Behind a robot's side plates hangs its single swivel caster. This part carries it. Positions are in mm: x rearward from the drive axle, y sideways, z above the floor.

- Side plates: inner faces at y ±172, ending at x 312, with M8 threads at (297, 254) and (297, 302).
- Around the ears: a cross wall's flanges lie on those inner faces as far back as x 278, and the deck's underside is at z 316.
- Caster: top plate 85 × 105 at z 199, swivel at x 460, M8 holes 60 × 80 apart. Its wheel runs 45 mm off the swivel and carries 260 N; allow three times that.
- Two pillars stand on the part at (448, ±90) and are screwed from below with M5.
- An electronics tray lies on top: M4 at x 331 and 411, y ±98.
- A computer 170 wide, reaching back to x 293, must lift out upward past the front edge.
- Body skin: its floor lies directly below, its inner walls at x 516 and, at x 448, y ±107.
- Indoors; 20 a year.

The caster hangs well behind the side plates, so the joint to them decides the design. With the wheel trailing at x 505, three times its load acts 208 mm behind the M8 screws: 780 × 0.208 / 2 = 81 Nm a side. This twists the 30 × 10 mm strip where plate turns into ear. The shear is 81,000 / (0.267 × 30 × 10²) = 101 MPa, equal to about 175 MPa in tension. That is half the yield of S355, without counting any help from the pillars.

The bridge is one 10 mm plate, laser-cut, with two ears folded up at a 20 mm inside radius. One piece avoids welds at the twisted strip. Zinc protects it.

A bay 180 mm wide in the front edge leaves the computer 5 mm at each side and 9 mm behind. The plate narrows rearward with the body. Caster and tray screw into threads in the plate, and the pillar screws are countersunk so that the skin lies flat.

The part in CadQuery (millimetres):

```python
"""Caster bridge. Here z starts at the plate's underside, 199 mm above the floor."""

import math

import cadquery as cq

LEFT, RIGHT = -1, 1
SIDES = (LEFT, RIGHT)


def mirrored(*points):
    """Each (x, y) on the left and on the right."""
    return [(x, side * y) for x, y in points for side in SIDES]


def corners(length, width, centre=(0, 0)):
    return [(centre[0] + a * length / 2, centre[1] + b * width / 2) for a in SIDES for b in SIDES]


CLEARANCE = {2: 2.4, 2.5: 2.9, 3: 3.4, 4: 4.5, 5: 5.5, 6: 6.6, 8: 9}
SINK_RATIO = 2.24  # ISO 10642 head to thread
CASTER_X = 460
PILLARS = mirrored((448, 90))
SHELL_T = 3
TAIL_Z = 196
SIDE_Y = 172
SIDE_X = (-125, 312)
BRIDGE_Z, BRIDGE_T, BRIDGE_BEND, BRIDGE_X, BRIDGE_TAIL, BRIDGE_EAR = TAIL_Z + SHELL_T, 10, 20, (282, 510), 58, 115
BRIDGE_SCREWS = [(297, 254), (297, 302)]
PILLAR_LAND = 10
COMPUTER_SIZE = (170, 105, 40)
RELAY_BOARD_X = 371


def both_sides(half):
    """The closed outline of which half is the left side."""
    return [*half, *[(x, -y) for x, y in reversed(half)]]


CARRIER_THREADS = corners(80, 196, (RELAY_BOARD_X, 0))
CASTER_THREADS = corners(60, 80, (CASTER_X, 0))
BRIDGE_HOLES = [(x, z - BRIDGE_Z) for x, z in BRIDGE_SCREWS]


def bridge_blank():
    (front, rear), half, (pillar_x, pillar_y) = BRIDGE_X, SIDE_Y - BRIDGE_T - BRIDGE_BEND, PILLARS[0]
    plate = (
        cq.Workplane("XY")
        .polyline(both_sides([(front, -half), (SIDE_X[1], -half), (pillar_x, pillar_y - PILLAR_LAND), (rear, -BRIDGE_TAIL)]))
        .close()
        .extrude(BRIDGE_T)
        .edges("|Z")
        .edges(">X")
        .fillet(8)
    )
    notch = (
        cq.Workplane("XY", origin=(front, 0, 0))
        .box(40, COMPUTER_SIZE[0] + 10, BRIDGE_T, centered=(True, True, False))
        .edges("|Z")
        .fillet(8)
    )

    outer, diagonal = BRIDGE_BEND + BRIDGE_T, math.sqrt(0.5)
    flange = (
        cq.Workplane("YZ", origin=(front, 0, 0))
        .moveTo(half, 0)
        .threePointArc((half + outer * diagonal, outer - outer * diagonal), (SIDE_Y, outer))
        .lineTo(SIDE_Y, BRIDGE_EAR)
        .lineTo(SIDE_Y - BRIDGE_T, BRIDGE_EAR)
        .lineTo(SIDE_Y - BRIDGE_T, outer)
        .threePointArc((half + BRIDGE_BEND * diagonal, outer - BRIDGE_BEND * diagonal), (half, BRIDGE_T))
        .close()
        .extrude(SIDE_X[1] - front)
    )
    return plate.cut(notch).union(flange).union(flange.mirror("XZ"))


top = cq.Workplane("XY", origin=(0, 0, BRIDGE_T))
underside = cq.Workplane("XY").workplane(invert=True)
ear_holes = cq.Workplane("XZ").pushPoints(BRIDGE_HOLES).circle(CLEARANCE[8] / 2).extrude(SIDE_Y + 1, both=True)

bridge = (
    bridge_blank()
    .cut(ear_holes)
    .copyWorkplane(top)
    .pushPoints(CASTER_THREADS)
    .hole(8)
    .copyWorkplane(underside)
    .pushPoints(PILLARS)
    .cskHole(CLEARANCE[5], SINK_RATIO * 5, 90)
    .copyWorkplane(top)
    .pushPoints(CARRIER_THREADS)
    .hole(4)
)

result = bridge
```
